- Backs up the clamped root of a thin leaf spring under a sliding steel rail.
- Datum: x toward the spring's tip.
- Spring root: 0.5 thick, from x −96 to a downward bend that starts at x −66.5. It is 7 wide behind x −83.5, growing to 17 at x −77.
- Two M3 button-head screws, heads Ø5.7, pass through the stack into the rail at x −77.5 and −92.5.
- Load: 0.69 N m of bending at the front screw, from the spring.
- The stack slides in a narrow housing: 0.4 mm clearance on each side of the spring root, so nothing may stand out beyond it.
- No burrs against the hard strip.
- 20 a year.

Left alone, the strip would be weakest at its front screw hole: 690 N mm on about 0.53 mm³ is 1,290 MPa. A stiff plate beneath it takes that moment to both screws and into the rail.

In 6061-T6, 1.5 mm thick, the same section has about 4.8 mm³. Even if the plate took all of the moment, it would see about 144 MPa, against a yield of 240.

The housing leaves no room at the sides, so the outline follows the spring's root from 7 to 17 mm wide. The plate stops at x −67, 0.5 mm short of the bend, so its edge stays out of the bend's radius.

It is a flat blank with two 3.4 mm holes, laser cut from sheet. The corners are rounded by 1 mm, and tumbling takes off the burrs that would mark the spring.

CAD program (CadQuery, mm):

```python
"""Root holder. The plate under the spring's tang, whose moment it leads into the guide's rail."""

import cadquery as cq

M3_CLEAR = 3.4
GUIDE_PITCH = 15.0
ROOT_HOLE_X = -77.5
ROOT_HOLES = 4
ROOT_W, TIP_W, TAPER_X = 17.0, 7.0, (-66.0, 60.0)  # the strip narrows as its moment falls
TANG_END = -96.0
TANG_W, TANG_TAPER_X = 7.0, (-83.5, -77.0)  # behind its first screw
HOLDER_T, HOLDER_FRONT, HOLDER_CORNER = 1.5, -67.0, 1.0  # the plate that clamps the tang to the guide's rail
ROOT_XS = [ROOT_HOLE_X - k * GUIDE_PITCH for k in range(ROOT_HOLES)]
TANG_XS = ROOT_XS[:2]
STRIP_WIDTHS = [(TANG_END, TANG_W), (TANG_TAPER_X[0], TANG_W), (TANG_TAPER_X[1], ROOT_W), (TAPER_X[0], ROOT_W), (TAPER_X[1], TIP_W)]


def strip_width(x):
    for (a, first), (b, second) in zip(STRIP_WIDTHS, STRIP_WIDTHS[1:]):
        if x <= b:
            return first + (second - first) * (x - a) / (b - a)
    return TIP_W


def strip_plan(stations, side=0.0):
    """The corners of an outline that is as wide as the strip at these stations, and so much more on each side."""
    edge = [(x, strip_width(x) / 2 + side) for x in stations]
    return [*[(x, -y) for x, y in edge], *edge[::-1]]


holder = (
    cq.Workplane("XY")
    .polyline(strip_plan((TANG_END, *TANG_TAPER_X, HOLDER_FRONT)))
    .close()
    .extrude(HOLDER_T)
    .edges("|Z")
    .fillet(HOLDER_CORNER)
    .faces(">Z")
    .workplane(origin=(0, 0, 0))
    .pushPoints([(x, 0) for x in TANG_XS])
    .hole(M3_CLEAR)
)

result = holder
```
